While an electrolyser stack is built up by hand, two upright pins line up its layers, which have 8.4 mm holes and lie 154 mm high above the base plate before a press closes them to 130 mm. Each pin is pressed into a 6 mm H7 bore, 9 mm deep, in that steel plate, and a 15 mm thick top plate with 8.4 mm holes must find the pin before pressing and slide down it afterwards, with free room beyond. The pins stay in service at up to 80 °C, close to dilute potassium hydroxide, and touch metal layers that differ by up to 50.6 V; they carry only the sideways push of stacking, and 600 are needed a year.

A metal pin would short the layers it touches, so the pin must insulate. PEEK does, and it withstands the alkali at 80 °C. Ground 8 mm rod gives the guiding diameter directly, with 0.2 mm of clearance a side in the holes. Only the ends are turned, close to the collet, where the slender rod cannot whip.

The pin is 168 mm long. Its spigot takes 8 mm, so 160 mm stand above the base plate, 6 mm more than the loose pack. The top plate is therefore on the pins before the press bears. Once the pack is closed, about 15 mm stand out beyond that plate.

The spigot is 6.06 mm in diameter for a press fit, with a 1 mm tapered lead. The 8 mm shoulder stops it at a known height, 1 mm short of the bore's bottom. Pressing it home takes about 0.7 to 1.7 kN, depending on friction, and the free rod would buckle at about 0.6 kN at best. It is therefore pushed in by an 8 mm punch inside a steel sleeve of 8.1 mm bore, about 180 mm long, which stands on the base plate and keeps the rod straight. A 3 mm nose at 20° a side narrows to 5.8 mm and finds the holes.

The model, in FreeCAD:

```python
"""Guide pin. Spigot below, its end on z = 0, so the base plate's face is at z = 8; the tapered nose finds the layers' holes."""

import math
import FreeCAD as App
import Part
from FreeCAD import Vector

PIN_D = 8
PIN_L = 168  # the loose pack is 154 high: the pins enter the top plate before the press bears, and end up through it
PIN_BORE = 6  # reamed H7 in the base plate
PIN_SPIGOT_D = PIN_BORE + 0.06  # pressed in up to its shoulder, inside a sleeve that keeps the rod from buckling
PIN_SPIGOT_L = 8
PIN_LEAD_ANGLE = 20
PIN_LEAD_L = 1
PIN_NOSE_L = 3

r, spigot, slope = PIN_D / 2, PIN_SPIGOT_D / 2, math.tan(math.radians(PIN_LEAD_ANGLE))
points = [(0, 0), (spigot - PIN_LEAD_L * slope, 0), (spigot, PIN_LEAD_L), (spigot, PIN_SPIGOT_L), (r, PIN_SPIGOT_L),
          (r, PIN_L - PIN_NOSE_L), (r - PIN_NOSE_L * slope, PIN_L), (0, PIN_L), (0, 0)]
profile = Part.Face(Part.makePolygon([Vector(x, 0, z) for x, z in points]))
pin = profile.revolve(Vector(0, 0, 0), Vector(0, 0, 1), 360)

result = pin
Part.show(result)
```
